When power fails, a sprung pin must catch the motor shaft of a robot's elbow. This wheel is what the pin catches. It is carried by friction, so that it can slip and spare the gear.

- Datum: the shaft's axis. The shaft has an M20 thread, on which the wheel must turn freely.
- Two lined washers, 34 mm across with a 20 mm hole, grip the wheel with 310 N; it slips at 2.5 N m.
- Pin: 4 mm across, radial, level with the wheel's middle. Its tip waits at 21.5 mm radius and drops to 18 mm.
- A fixed wall surrounds the wheel at 22 mm radius.
- The gear behind the shaft is 101:1. The joint may turn by 0.8° at most before the pin catches.
- Shaft speed up to 3,030 rpm.
- 4,000 a year.

It is a flat wheel with spokes, 4,000 a year, so I blank it from 1.52 mm spring steel and harden it afterwards, to take the pin's blows.

The joint may turn 0.8°, which is 81° at the motor. Six spokes stand 60° apart and give 0.6°. Each is 4 mm wide and reaches to 21 mm radius, 0.5 mm short of the waiting pin and 1 mm short of the wall. The dropped pin overlaps them by 3 mm.

The slip torque limits the load that the shaft passes on. At a spoke's tip 2.5 N m is 119 N, and over 4 mm of lever that makes 476 / 4.05 = 117 MPa at the root, modest for spring steel. The first blow is harder, for the friction does not spare the spoke the wheel's own inertia. That is about 1.6 kg mm², which at 3,030 rpm holds 0.08 J. Stopped within 0.1 mm, an assumed give, it peaks at 2 x 80 / 0.1 = 1,600 N. That makes about 400 MPa at the root with the pin fully dropped, 1 mm above it, but 1,580 MPa if the pin only just catches the tip. Spring steel breaks at about 1,480 MPa when tempered to 45 HRC and at about 1,750 MPa at 50 HRC, and yields some 10% sooner. So the wheel must be hardened and tempered to about 50 HRC. Even that leaves nothing to spare when the pin catches the very tip, so samples must be caught at 3,030 rpm and checked for bent or cracked spokes before it goes into production. All corners have 0.8 mm radii, which relieve the roots and suit a blanking tool.

Between the spokes the body is a hexagon, which keeps at least 5.6 mm of ring under the linings. The 20.2 mm hole turns freely on the thread.

The model, in FreeCAD:

```python
"""Middle brake star."""

import FreeCAD as App
import Part
from FreeCAD import Vector

STAR_T = 1.52
STAR_TEETH, TOOTH_W, TOOTH_H, TOOTH_R = 6, 4, 4, 0.8

thread = 20
star_r = 21
lining_r = star_r - TOOTH_H


def star_outline():
    """A hexagon with a spoke at each corner."""
    root, half, points = lining_r, TOOTH_W / 2, []
    for k in range(STAR_TEETH):
        turn = App.Rotation(Vector(0, 0, 1), (k + 0.5) * 360 / STAR_TEETH)
        points += [turn.multVec(Vector(x, y, 0)) for x, y in ((root, -half), (star_r, -half), (star_r, half), (root, half))]
    return points


points = star_outline()
piece = Part.Face(Part.makePolygon(points + points[:1])).extrude(Vector(0, 0, STAR_T))
corners = [e for e in piece.Edges if e.BoundBox.ZLength > STAR_T / 2]
piece = piece.makeFillet(TOOTH_R, corners)
piece = piece.cut(Part.makeCylinder((thread + 0.2) / 2, STAR_T))

result = piece
Part.show(result)
```
